- Wheel body between a trolley's driven shaft and its rubber tyre.
- Datum: wheel axis and the tyre's inner edge.
- Tyre: glued on, 70 mm wide, bore 246.1 mm, opening to 247.5 mm at 66.5 mm, then a recess of 251.3 mm to the outer edge.
- Shaft: 12 mm; the wheel slides on and off it.
- Drive collar: sits against the hub 2 mm from the datum. Its four dogs reach 5 mm further in, between radii 13 and 16 mm, with round gaps of 7.66 mm at 45 degrees on a 14.5 mm radius. Four 3.5 mm tapping screws pass through those centres.
- Hub cap: 54 mm across, seated 54 mm from the datum, two 2.9 mm tapping screws 18.5 mm either side of the axis.
- Load: 101 N standing, three times that in bumps; 14 N m of drive torque.
- Mud, sun, frost. 10,000 a year.

A 246 mm wheel that takes bumps and torque at low weight suits glass-filled nylon, moulded in one piece. Five spokes are hollow channels with walls of about 2.8 mm, open toward the trolley. That gives them depth without thick sections, and the core draws straight out.

The tyre seat opens slightly toward the outer edge, where a lip stops the tyre.

The hub runs 52 mm along the shaft, so side loads on the tread rock the rim by no more than about 0.5 mm each way. Its bore is drilled to 12.2 mm after moulding, because a long cored hole needs draft.

Four 7.6 mm posts fill the gaps between the collar's dogs. At 14 N m each takes 14 / (4 x 0.0145) = 241 N, and a rib ties each one to the hub. The collar's screws enter the posts and only hold it on.

CAD program (FreeCAD, mm):

```python
"""Rear rim."""

import math
import FreeCAD as App
import Part
from FreeCAD import Vector

DRAFT = 1
FINE_DRAFT = 0.6
TYRE_W = 70
RIM_R, RIM_LIP_Z, SPOKES, SPOKE_Z, HUB_Z, HUB_FACE, HUB_BORE = 123, 66.5, 5, 28, 2, 54, 12.2
RIM_WALL, RIM_LIP_R = 2.8, RIM_R + 2.5
COLLAR_SCREW_R = 14.5
HUB_POST_D = 7.6
CAP_SCREW_Y = 18.5


def polar(r, angle):
    return r * math.cos(math.radians(angle)), r * math.sin(math.radians(angle))


def corners(points):
    """Each corner of a counter-clockwise polygon, with the directions into and out of it."""
    for a, p, b in zip([points[-1], *points], points, [*points[1:], points[0]]):
        u = Vector(p[0] - a[0], p[1] - a[1], 0).normalize()
        v = Vector(b[0] - p[0], b[1] - p[1], 0).normalize()
        yield p, u, v


def outline(points, z):
    """A polygon; a third number rounds that corner."""
    arcs, ends = [], []
    for p, u, v in corners(points):
        corner = Vector(p[0], p[1], z)
        if len(p) > 2:
            half = u.getAngle(v) / 2
            start = corner - u * (p[2] * math.tan(half))
            end = corner + v * (p[2] * math.tan(half))
            middle = corner + (v - u).normalize() * (p[2] / math.cos(half) - p[2])
            arcs.append(Part.Arc(start, middle, end).toShape())
            ends.append((start, end))
        else:
            arcs.append(None)
            ends.append((corner, corner))
    edges = []
    for i, arc in enumerate(arcs):
        if arc:
            edges.append(arc)
        edges.append(Part.LineSegment(ends[i][1], ends[(i + 1) % len(ends)][0]).toShape())
    return Part.Wire(edges)


def turned(points):
    """Revolves (radius, z) points about Z."""
    profile = Part.makePolygon([Vector(x, 0, z) for x, z in [*points, points[0]]])
    return Part.Face(profile).revolve(Vector(0, 0, 0), Vector(0, 0, 1), 360)


def post(x, y, z0, z1, d, draft=0):
    """A boss or hole along Z, d across at z0; draft widens it toward z1."""
    d1 = d + 2 * abs(z1 - z0) * math.tan(math.radians(draft))
    low, high = (d, d1) if z1 > z0 else (d1, d)
    base = Vector(x, y, min(z0, z1))
    if draft:
        return Part.makeCone(low / 2, high / 2, abs(z1 - z0), base)
    return Part.makeCylinder(d / 2, abs(z1 - z0), base)


def rib(a, b, z0, z1, t, draft=FINE_DRAFT):
    """A rib from a to b in plan, t thick at its free edge z0 and thicker toward its root z1."""
    way = Vector(b[0] - a[0], b[1] - a[1], 0).normalize()
    side = Vector(-way.y, way.x, 0)
    sections = []
    for z, grow in ((z0, 0), (z1, abs(z1 - z0) * math.tan(math.radians(draft)))):
        start = Vector(a[0], a[1], z) - way * grow
        end = Vector(b[0], b[1], z) + way * grow
        half = side * (t / 2 + grow)
        sections.append(Part.makePolygon([start - half, end - half, end + half, start + half, start - half]))
    return Part.makeLoft(sections, True, True)


def inset(points, by):
    """The polygon with each side moved inward."""
    out = []
    for p, u, v in corners(points):
        shift = Vector(-u.y - v.y, u.x + v.x, 0) * (by / (1 + u.dot(v)))
        out.append((p[0] + shift.x, p[1] + shift.y, *[max(r - math.copysign(by, u.cross(v).z), 0.6) for r in p[2:]]))
    return out


def tapered(points, z0, z1, draft=DRAFT):
    """A prism over the polygon at z0 that narrows toward z1."""
    top = inset(points, abs(z1 - z0) * math.tan(math.radians(draft)))
    return Part.makeLoft([outline(points, z0), outline(top, z1)], True, True)


COLLAR_SCREWS = [polar(COLLAR_SCREW_R, a) for a in (45, 135, 225, 315)]


def star():
    points = []
    for k in range(SPOKES):
        a = 90 + 360 * k / SPOKES
        points += [polar(132, a - 5.2), polar(132, a + 5.2), (*polar(38, a + 180 / SPOKES), 14)]
    return points


def spoke_room(wall):
    """The hollow under the spokes' outer face."""
    room = tapered(inset(star(), wall), SPOKE_Z, 70, 3)
    return room.common(turned([(0, SPOKE_Z), (RIM_R - wall - 0.5, SPOKE_Z), (RIM_R - wall - 1, 65 - wall), (37, HUB_FACE - wall), (0, HUB_FACE - wall)]))


r = RIM_R
rim = tapered(star(), SPOKE_Z, 70, 3)
rim = rim.common(turned([(0, SPOKE_Z), (r - 1, SPOKE_Z), (r - 1, 65.3), (37, HUB_FACE), (0, HUB_FACE)]))
rim = rim.cut(spoke_room(RIM_WALL))

solids = [
    turned([(r - 2.6, 1), (r, 1), (r + 0.7, RIM_LIP_Z), (RIM_LIP_R, RIM_LIP_Z), (RIM_LIP_R - 0.05, TYRE_W - 0.5), (r - 2.2, TYRE_W - 0.5), (r - 2.9, SPOKE_Z)]),
    post(0, 0, HUB_Z, HUB_FACE - 1, 18, FINE_DRAFT),
]
holes = []
for x, y in COLLAR_SCREWS:
    solids.append(post(x, y, HUB_Z, HUB_FACE - 1, HUB_POST_D, FINE_DRAFT))
    solids.append(rib((x * 0.5, y * 0.5), (x, y), HUB_Z, HUB_FACE - 1, 2.4))
    holes.append(post(x, y, HUB_Z + 15, HUB_FACE, 3.8, FINE_DRAFT))
    holes.append(post(x, y, HUB_Z + 15, HUB_Z, 2.65, FINE_DRAFT))
for s in (1, -1):
    solids.append(post(0, s * CAP_SCREW_Y, HUB_FACE - 10, HUB_FACE - 1, 6.2, DRAFT))
    holes.append(post(0, s * CAP_SCREW_Y, HUB_FACE - 10, HUB_FACE, 2.3))
holes.append(post(0, 0, HUB_Z, HUB_FACE, HUB_BORE))

rim = rim.multiFuse(solids).removeSplitter()
for hole in holes:
    rim = rim.cut(hole)

result = rim.removeSplitter()
Part.show(result)
```
